A plastic mudguard of about 0.3 kg must ride with a rear wheel, carried by the upright that holds the wheel. Datum is midway between two M6 threads, 36 mm apart, in the upright's inboard face. The mudguard's tab has two holes for M5 screws, 60 mm apart and 160 mm above datum. There the tab's inner face is 29 mm further inboard, and leans by 3° with its top toward the wheel. The tyre's side bulges out to the plane of the upright's face, from about 70 to 155 mm above datum. The upright is unsprung, so allow ten times the mudguard's weight. Mud and water. 300 a year.

The stay has to leave the upright's face before the tyre's bulge begins, so it is cranked. The foot lies flat on the upright, the strip then steps about 30 mm inboard, and the upper leg runs up along the tab at its 3° lean. Beside the tyre's widest point about 27 mm stay free.

It is one strip of 5052 aluminium, 88 mm wide and 4 mm thick, with two bends of 5 mm inside radius. This alloy folds without cracking, and the part is unsprung mass. Ten times the weight is 30 N. At about 215 mm above the foot's screws, it gives some 32 MPa across their 6.6 mm holes.

The upper holes are 6.4 mm and take M5 clinch nuts, so the mudguard comes off from the inboard side with one key. Outer corners are rounded to 8 mm. The strip is laser-cut, folded and powder coated.

CAD program (CadQuery, mm):

```python
"""Rear fender stay, about the centre of the mudguard's arch: +y points to the wheel, z up. The brief's datum is at y = -50, z = 69."""

from math import atan2, cos, degrees, radians, sin
import cadquery as cq

FRONT_TRACK, REAR_TRACK = 686, 692
SIDES = (-1, 1)  # left, right
TRACK = {"front": FRONT_TRACK, "rear": REAR_TRACK}
FENDER_WALL = 2.5
FENDER_LIFT = {"front": -20, "rear": 3}  # centre of the arch above the axle
FENDER_INSET = 4  # from the tyre's middle plane
TAB_OUT = 80
TAB_TOP = 287
TAB_BOTTOM = 212
OUTER_Y = 272
CLEVIS_REACH = 20
CARRIER_Y = OUTER_Y + CLEVIS_REACH
STAY_T, STAY_SCREW, TAB_SCREW = 4, (18, 72), (30, 229)


def inset(points, by):
    """An open chain of points moved to its left."""
    ways = [(cq.Vector(*b) - cq.Vector(*a)).normalized() for a, b in zip(points, points[1:])]
    moved = []
    for p, u, v in zip(points, ways[:1] + ways, ways + ways[-1:]):
        q = cq.Vector(*p) + cq.Vector(-u.y - v.y, u.x + v.x) * (by / (1 + u.dot(v)))
        moved.append((q.x, q.y))
    return moved


CLINCH_HOLE = {4: 5.4, 5: 6.4}
TAB_LEAN = degrees(atan2(4, TAB_TOP - TAB_BOTTOM + 4))
TAB_FACE = cq.Plane((0, -TAB_OUT, TAB_TOP - 36), (1, 0, 0), (0, -cos(radians(TAB_LEAN)), sin(radians(TAB_LEAN))))  # the outside of the mudguard's tab
TAB_HOLES = [(s * TAB_SCREW[0], TAB_SCREW[1] - TAB_TOP + 36) for s in SIDES]
end = "rear"
plate_y = CARRIER_Y

y, z = plate_y - TRACK[end] / 2 + FENDER_INSET - STAY_T, STAY_SCREW[1] - FENDER_LIFT[end]
STAY_HOLES = [(s * STAY_SCREW[0], z) for s in SIDES]


def on_tab(height):
    """The (y, z) point at a height along the inside of the mudguard's tab."""
    return TAB_FACE.toWorldCoords((0, height - TAB_TOP + 36, -FENDER_WALL)).toTuple()[1:]


# the folded sheet: one face runs through the points, the metal lies to their left
face = [on_tab(TAB_SCREW[1] + 10), on_tab(z + 58), (y, z + 24), (y, z - 10)]
back = inset(face, STAY_T)
stay = cq.Workplane("YZ", origin=(-44, 0, 0)).polyline(face + back[::-1]).close().extrude(88)

# bends
inner, outer = STAY_T + 1, 2 * STAY_T + 1
for corner, radius in ((face[1], outer), (back[1], inner), (face[2], inner), (back[2], outer)):
    stay = stay.edges("|X").edges(cq.selectors.NearestToPointSelector((0, *corner))).fillet(radius)

# corners of both ends
stay = (
    stay.edges()
    .filter(lambda e: abs(e.Length() - STAY_T) < 0.01 and not z < e.Center().z < TAB_SCREW[1])
    .fillet(8)
)

stay_holes = cq.Workplane("XZ").pushPoints(STAY_HOLES).circle(6.6 / 2).extrude(100)
tab_holes = cq.Workplane(TAB_FACE).pushPoints(TAB_HOLES).circle(CLINCH_HOLE[5] / 2).extrude(-10)

result = stay.cut(stay_holes).cut(tab_holes)
```
